On the outside of a toy robot's tail tower we want one place where pupils can add a gear or an ornament of their own. The same piece must tie the two beams behind it together.

Datum: the outer beam's outer face, inward positive. The beams fill 0 to 9.8 mm and 10.0 to 19.8 mm. Their holes are 6.0 mm, recessed 7.2 mm across and 0.8 mm deep at each face, with a 0.3 mm lead-in. Nothing may stand out past 20 mm. Outward, add-ons have a cross-shaped hole, 5.9 mm over the tips and 2.36 mm across each arm, up to 9 mm deep.

It is pushed in and pulled out by hand, and must not turn freely when the add-on is twisted. Loads are those of fingers. 20,000 a year.

The two jobs meet at a collar: a sprung pin goes inward, a cross shaft outward. One acetal moulding does both, because acetal flexes at the barbs and slides in the add-on's hole.

The pin is a 5.9 mm tube that passes both beams. A slit 8.5 mm deep splits its tip into two legs, with barbs 6.6 mm across that open in the inner beam's far recess. Friction pads at 6.24 mm resist twisting.

The collar is 7.0 mm across. It fills the outer beam's recess and stands about 1.3 mm proud, so an add-on bears on the collar and not on the beam. Beyond it the cross is 5.8 mm over the tips, with 2.3 mm arms, and about 8.8 mm long, with a chamfered end. The 4.0 mm bore stops at the collar, so the cross stays solid.

The model, in FreeCAD:

```python
"""Stub pin. A friction pin that carries a stub of cross axle. Z runs inward, and Z = 0 lies 0.1 mm outside the outer beam's outer face."""

import FreeCAD as App
import Part
from FreeCAD import Vector

PITCH = 10
HOLE = 6
RECESS = 0.8
PIN_D = 5.9
PIN_BORE = 4
COLLAR_D = 7
BARB, PRELOAD = 0.3, 0.12  # how far a leg's barb and its friction pad stand beyond the hole's wall
BARB_RAMP, BARB_LAND, PIN_SHORT = 0.53, 0.04, 0.2  # ramps of 35 degrees: a pin goes in and comes out with about 12 N
SLIT_W, SLIT_L = 2.2, 8.5
AXLE_D = 5.8
AXLE_ARM = 2.3
ORIGIN = Vector(0, 0, 0)
Z_AXIS = Vector(0, 0, 1)


def cross_sketch(z):
    """The section of the kit's cross axle at height z, with arms that run on past its tips."""
    a, r = AXLE_ARM / 2, AXLE_D
    points = [(r, -a), (r, a), (a, a), (a, r), (-a, r), (-a, a), (-r, a), (-r, -a), (-a, -a), (-a, -r), (a, -r), (a, -a)]
    points.append(points[0])
    return Part.Face(Part.makePolygon([Vector(x, y, z) for x, y in points]))


def beads(rise, depth, start, crest, land, end):
    """Two beads of the hole's own size, moved apart along X: bent in by the rise, a leg passes the hole."""
    points = [(0, start), (HOLE / 2 - depth, start), (HOLE / 2, crest), (HOLE / 2, crest + land), (HOLE / 2 - depth, end), (0, end), (0, start)]
    profile = Part.Face(Part.makePolygon([Vector(x, 0, z) for x, z in points]))
    bead = profile.revolve(ORIGIN, Z_AXIS, 180)
    bead.rotate(ORIGIN, Z_AXIS, -90)
    bead.translate(Vector(rise, 0, 0))
    return [bead, bead.rotated(ORIGIN, Z_AXIS, 180)]


def pin_end(d, beams):
    """A slit tube along +Z that passes so many beams. Its barbs have a ramp each way, so that a hand pulls it out again."""
    tip = beams * PITCH - PIN_SHORT
    crest = tip - BARB_RAMP - BARB_LAND
    grips = beads(BARB, BARB + 0.07, crest - BARB_RAMP, crest, BARB_LAND, tip)
    grips += beads(PRELOAD, 0.27, crest - 2, crest - 1.3, 1.2, crest + 0.2)

    end = Part.makeCylinder(d / 2, tip)
    end = end.makeChamfer(0.1, [e for e in end.Edges if e.CenterOfMass.z > tip - 0.01])
    end = end.multiFuse(grips).removeSplitter()
    end = end.cut(Part.makeCylinder(PIN_BORE / 2, tip + 2, Vector(0, 0, -1)))

    # The slit has a round root and is open at the tip
    w = SLIT_W / 2
    root = tip - SLIT_L
    left, right = Vector(-w, -HOLE, root + w), Vector(w, -HOLE, root + w)
    top_left, top_right = Vector(-w, -HOLE, tip + 1), Vector(w, -HOLE, tip + 1)
    outline = Part.Wire([
        Part.Arc(left, Vector(0, -HOLE, root), right).toShape(),
        Part.LineSegment(right, top_right).toShape(),
        Part.LineSegment(top_right, top_left).toShape(),
        Part.LineSegment(top_left, left).toShape(),
    ])
    slit = Part.Face(outline).extrude(Vector(0, 2 * HOLE, 0))
    return end.cut(slit).removeSplitter()


def shaft(start, end):
    """A cross shaft along Z, with a lead-in at each end."""
    bar = Part.makeCylinder(AXLE_D / 2, end - start, Vector(0, 0, start))
    bar = bar.makeChamfer(0.5, [e for e in bar.Edges if isinstance(e.Curve, Part.Circle)])
    return bar.common(cross_sketch(start).extrude(Vector(0, 0, end - start)))


collar = Part.makeCylinder(COLLAR_D / 2, 1.2 + RECESS + 0.1, Vector(0, 0, -1.2))
pin = collar.multiFuse([pin_end(PIN_D, 2), shaft(-PITCH, 0)]).removeSplitter()

result = pin
Part.show(result)
```
